We need a carrier for the heat insulation under the flat top of a built-in gas fireplace. It also ties the case to the upper face rail.

Measure x from the centre line, y back from the face and z up from the rail's rear flange.

- The flange ends at y 40 and has 4.8 mm clearance holes at x 0 and ±300, y 32. Screws come up from below.
- The case's side walls have their inner faces at x ±513.8 at y 52. They close in at 30 degrees to ±423.7 at y 208.
- The top sheet's underside is at z 50.
- The blanket is 50 mm mineral wool, 0.37 kg, from y 42 to y 206. It is slid in from the front and must not creep out at the back.

Warm room air passes below. The case is open at the front and underneath while it is being joined. We build 3,000 a year.

The load is only 4 N of wool, so stiffness and joining decide the shape. I use 0.8 mm galvanised DX51D, laser cut and folded, because 3,000 a year doesn't pay for a die.

The base starts at y 22 and so laps the rail's flange by 18 mm. Three 3.2 mm holes there take 4.2 mm tapping screws; the thin sheet gives them little thread, which I accept for a joint that is seldom undone.

Each side has a 20 mm lip along the 30 degree taper, flat against the case wall for spot welds. These lips point down, where the welding gun reaches them through the open front, below the tray, and they leave the wool its full width. They stiffen only the short ends; of the long edges, the back one has its own lip and the front one is screwed to the rail.

The back lip points up 20 mm at y 208, just behind the blanket, and stops it from sliding out. All lips end 4 mm short of their corners, so that the folds don't tear or collide.

The part in FreeCAD (millimetres):

```python
"""Insulation tray. A second skin under the top, which carries the insulation and ties the case to the upper rail.
Drawn in its place in the fireplace: z starts at the underside of the case, so the top of the rail's flange, the brief's z 0, is at 829.2."""

import FreeCAD as App
import Part
from FreeCAD import Vector
from math import cos, radians, tan

Z = Vector(0, 0, 1)
SIDES = (1, -1)
CASE_T = 0.8
FACE_T = 1.2
TAPPING_HOLE = 3.2
WIDTH = 1041
HEIGHT = 880
CHEEK = 42
TAPER = 30
HALF = WIDTH / 2
LIP = 20
TRAY_FRONT = 22
TRAY_BACK = 208
RAIL = 52
RAIL_DEPTH = 40
JAMB = 52
TRAY_Z = HEIGHT - RAIL + FACE_T
TRAY_SCREWS = [(x, RAIL_DEPTH - 8) for x in (-300, 0, 300)]


def flange(body, t, a, b, way, gap=0):
    """Bends a plain lip from the edge a-b of the tray, up (way 1) or down (way -1).
    The edge runs anticlockwise seen from above. gap: corner relief at both ends."""
    length = (b - a).Length
    along = (b - a).normalize()
    outward = along.cross(Z)
    inner, outer = t, 2 * t
    back = outer if way > 0 else inner
    x, y = -back, way * back  # centre of the bend
    c = cos(radians(45))

    def point(u, v, start):
        return a + along * start + outward * u + Z * v

    corners = [(-back, 0), (0, 0), (0, t), (-back, t), (-back, 0)]
    strip = Part.Face(Part.makePolygon([point(u, v, -back) for u, v in corners]))
    strip = strip.extrude(along * (length + 2 * back))

    p1, p2, p3, p4, p5, p6, p7, p8 = (
        point(u, v, gap)
        for u, v in [
            (x, y - way * outer),
            (x + outer * c, y - way * outer * c),
            (x + outer, y),
            (x + outer, way * LIP),
            (x + inner, way * LIP),
            (x + inner, y),
            (x + inner * c, y - way * inner * c),
            (x, y - way * inner),
        ]
    )
    profile = Part.Wire([
        Part.Arc(p1, p2, p3).toShape(),
        Part.LineSegment(p3, p4).toShape(),
        Part.LineSegment(p4, p5).toShape(),
        Part.LineSegment(p5, p6).toShape(),
        Part.Arc(p6, p7, p8).toShape(),
        Part.LineSegment(p8, p1).toShape(),
    ])
    lip = Part.Face(profile).extrude(along * (length - 2 * gap))
    return body.cut(strip).fuse(lip).removeSplitter()


def case_x(y, inset=0):
    return HALF - (y - CHEEK) * tan(radians(TAPER)) - inset / cos(radians(TAPER))


front, back = (
    {s: Vector(s * case_x(y, 2 * CASE_T), y, TRAY_Z) for s in SIDES}
    for y in (JAMB, TRAY_BACK)
)

outline = Part.makePolygon([
    Vector(front[1].x, TRAY_FRONT, TRAY_Z),
    front[1],
    back[1],
    back[-1],
    front[-1],
    Vector(front[-1].x, TRAY_FRONT, TRAY_Z),
    Vector(front[1].x, TRAY_FRONT, TRAY_Z),
])
part = Part.Face(outline).extrude(Z * CASE_T)
part = flange(part, CASE_T, back[1], back[-1], 1, gap=4)
part = flange(part, CASE_T, front[1], back[1], -1, gap=4)
part = flange(part, CASE_T, back[-1], front[-1], -1, gap=4)

holes = [
    Part.makeCylinder(TAPPING_HOLE / 2, 8, Vector(x, y, TRAY_Z - 4))
    for x, y in TRAY_SCREWS
]

result = part.cut(holes)
Part.show(result)
```
